Two small doors close the front of a wheeled cabinet. Behind them a 7 kg computer sits on a shelf and must not slide forward in transport. One part holds the doors shut and stops the computer.

Datum: cabinet middle, top of the base plate, inner face of the closed doors.
- Each door carries a steel disc, 14 mm across and 1.2 mm thick, 22 mm from the middle and 51 mm up. The doors lean 1° and are slightly bowed.
- Hold them with two disc magnets, 10 x 3 mm.
- The computer's front is 33.7 mm behind the doors; its underside is 38 mm up.
- The base has two M4 threads, 12 mm either side of the middle, 26 mm behind the doors.
- Take 140 N from the computer in a hard stop.
- A technician removes the part from above, through the open doors, to slide the computer out.
- 150 a year.

Both jobs lie on one line between doors and computer, so a single block does them. It is 62 mm wide, 31 mm deep and 60 mm high, and its back stands 0.5 mm from the computer.

The magnet pockets follow the lean and bow of the doors. They are about 2 mm deep, so each magnet stands about 1 mm proud and meets its disc before the block does. The magnets are glued in: the pockets are 0.3 mm wider, and an opening door would pull a loose one out.

The block overlaps the computer's front by 22 mm. The 140 N acts about 49 mm up; over the 62 x 31 mm section that is 0.7 MPa, which printed PETG carries even across its layers. Two 9 mm wells run down from the top and leave an 8 mm foot under the screw heads, so short M4 screws do and a long hex key reaches them. A driver's handle has no room, as the computer stands under 8 mm behind the screws' axes.

At 150 a year printing needs no tool. The block stands on its foot, with the wells upright and free of support.

The model, in FreeCAD:

```python
"""Door catch. Its back is the computer's stop: with the catch off, the computer slides out through the doors.

Z = 0 is the floor, 94.94 below the top of the base plate. Y points into the cabinet; the doors' inner face is at y = -303.25 at the discs.
"""

import math
import FreeCAD as App
import Part
from FreeCAD import Vector

SIDES = (-1, 1)  # left, right
CLEAR = {2: 2.4, 2.5: 2.9, 3: 3.4, 4: 4.5, 5: 5.5, 6: 6.6, 8: 9}  # ISO 273, medium
WALL, DRAFT = 4, 1  # the doors' thickness, and their lean in degrees
LOW_TOP = 524
LOW_FRONT = -301
LOW_R = 690
CATCH_X, CATCH_Z, MAGNET_D, MAGNET_H, STRIKE_T = 22, 146, 10, 3, 1.21
CASTOR_H = 87
BASE_T = 7.94
BASE_TOP = CASTOR_H + BASE_T
PC_SIZE, PC_Y = (330, 290, 160), -124.5


def tan(degrees):
    return math.tan(math.radians(degrees))


def bore(d, depth, place):
    return Part.makeCylinder(d / 2, depth, Vector(0, 0, -depth)).transformed(place.toMatrix())


CATCH_SCREWS = [(x * 12, LOW_FRONT + 24) for x in SIDES]


def on_front(angle, z):
    """On the bowed outer face of the closed doors, so many degrees right of the middle: X along the wall, Y into the cabinet, Z up the wall."""
    lean = App.Placement(Vector(0, LOW_FRONT - (LOW_TOP - z) * tan(DRAFT), z), App.Rotation(Vector(1, 0, 0), -DRAFT))
    turn = App.Placement(Vector(0, 0, 0), App.Rotation(Vector(0, 0, 1), angle), Vector(0, LOW_R, 0))
    return lean * turn


def catch_place(side):
    """The middle of a strike disc on the inside of a door; Z points into the cabinet."""
    inside = App.Placement(Vector(0, WALL + 0.04, 0), App.Rotation(Vector(1, 0, 0), -90))
    return on_front(side * math.degrees(CATCH_X / LOW_R), CATCH_Z) * inside


front, back = CATCH_SCREWS[0][1] - 24, PC_Y - PC_SIZE[1] / 2 - 0.5
width = 2 * CATCH_X + 18
catch = Part.makeBox(width, back - front, CATCH_Z + 9 - BASE_TOP, Vector(-width / 2, front, BASE_TOP))
for s in SIDES:
    magnet_top = App.Placement(Vector(0, 0, STRIKE_T + MAGNET_H), App.Rotation())
    catch = catch.cut(bore(MAGNET_D + 0.3, 10, catch_place(s) * magnet_top))
for x, y in CATCH_SCREWS:
    seat = CATCH_Z + 9 - (CATCH_Z + 1 - BASE_TOP)
    catch = catch.cut(Part.makeCylinder(4.5, CATCH_Z + 10 - seat, Vector(x, y, seat)))
    catch = catch.cut(Part.makeCylinder(CLEAR[4] / 2, seat - BASE_TOP + 2, Vector(x, y, BASE_TOP - 1)))

result = catch
Part.show(result)
```
